A welding bench stands on four corner uprights, and we need 800 of them a year. Heights are from the shop floor. Each upright stands on a 40 mm square steel plate whose top is at 91 mm, and carries a 40 mm square steel pad whose underside is at 708 mm. Horizontal 40 mm square steel tubes meet its sides, centred at 132 and 688 mm; the front pair takes one more, at 587.5 mm. The machine and its load weigh 400 kg; on an uneven floor two diagonal uprights may carry it all. While the bench is pushed into place, one upright may take 300 N sideways at its top. It stands indoors among grinding dust.

The plates fix the length at 708 - 91 = 617 mm, and 40 mm square tube meets the plates and rails flush for welding. I use S235 with a 2 mm wall.

Half of 400 kg is about 2000 N. On some 297 mm² of steel that is 7 MPa, so weight does not size the post. The sideways push does more: 300 N x 617 mm on a section modulus of about 3550 mm³ gives 52 MPa, even with the post taken as a lone cantilever.

The post is a plain saw cut with square ends and no holes. Everything that joins it is welded to its faces, and it is powder coated with the finished frame.

The model, in FreeCAD:

```python
"""Frame post. It stands upright with its lower end at z = 0, which is 91 mm above the shop floor."""

import FreeCAD as App
import Part
from FreeCAD import Vector

TABLE_Z, TABLE_T = 730, 12
TOP = TABLE_Z - TABLE_T
SKIRT_Z = 75
TUBE, TUBE_WALL, TUBE_R, FOOT_PLATE_T = 40, 2, 3, 16  # welded frame
PAD_T = 10
POST_Z = (SKIRT_Z + FOOT_PLATE_T, TOP - PAD_T)


def rounded_bar(width, radius, length):
    bar = Part.makeBox(width, width, length, Vector(-width / 2, -width / 2, 0))
    upright = [e for e in bar.Edges if abs(e.CenterOfMass.z - length / 2) < 0.001]
    return bar.makeFillet(radius, upright)


def square_tube(length):
    outside = rounded_bar(TUBE, TUBE_R, length)
    inside = rounded_bar(TUBE - 2 * TUBE_WALL, TUBE_R - TUBE_WALL, length)
    return outside.cut(inside)


def make_frame_post():
    return square_tube(POST_Z[1] - POST_Z[0])


result = make_frame_post()
Part.show(result)
```
